A soldering machine meters 1.0 mm cored solder wire by pinching it between an idler and this driven part.

- Datum: the motor shaft's axis and the plane in which the wire runs.
- Shaft: 5 mm with a flat 2 mm from the axis. It reaches from well behind the plane to 8.4 mm in front of it, on the free side.
- Speed: 480 degrees a second must feed at least 40 mm/s. Motor torque is 0.3 N m.
- The idler is 16 mm across and 6 mm wide, centred on the plane, and presses the wire with about 11 N. Wire guides and idler are placed to suit this part's diameter.
- The wire must not slip, forward or back, and the surface must last for years of daily use.
- It must come off the shaft with a hand tool.
- 1,200 a year.

40 mm/s at 480 degrees a second needs at least 9.6 mm of diameter. I take 12 mm, which feeds 50 mm/s and leaves about 3.5 mm of wall round the shaft for a thread. The motor could pull 50 N at that radius, far more than 11 N of pinch can pass on, so grip matters and not torque. The surface is knurled to bite into the soft solder.

The knurl has to stay sharp while the thread must not turn brittle. C45 allows both: it is turned, knurled and reamed to 5.03 mm, then only the knurl is induction hardened.

The roller is 13 mm long, 4 mm behind the wire's plane and 9 mm in front. An M3 set screw sits 5.5 mm in front, so its hole begins 1 mm beyond the idler's edge. A 4 mm long screw on the shaft's flat ends flush with the surface.

The part in build123d (millimetres):

```python
"""Drive roller."""

from build123d import *

X = Vector(1, 0, 0)
ROLLER_D = 12
ROLLER_OUT = [(11.2, -4), (ROLLER_D, -3.6), (ROLLER_D, 8.6), (11.2, 9)]
ROLLER_IN, ROLLER_SCREW = [(5.03, -4), (5.03, 9)], 5.5


def boss(point, way, d, length, mode=Mode.ADD):
    add(Solid.make_cylinder(d / 2, length, Plane(origin=point, z_dir=way)), mode=mode)


def hole(point, way, d, depth):
    boss(point, way, d, depth, Mode.SUBTRACT)


def turned(outside, inside=None):
    """A body of revolution about z, from outlines of (diameter, z)."""
    inside = inside or [(0, outside[0][1]), (0, outside[-1][1])]
    with BuildSketch(Plane.XZ) as half:
        Polygon(*[(d / 2, z) for d, z in outside + inside[::-1]], align=None)
    revolve(half.sketch, Axis.Z)


with BuildPart() as roller:
    turned(ROLLER_OUT, ROLLER_IN)
    hole((0, 0, ROLLER_SCREW), X, 3, ROLLER_D)

result = roller.part
```
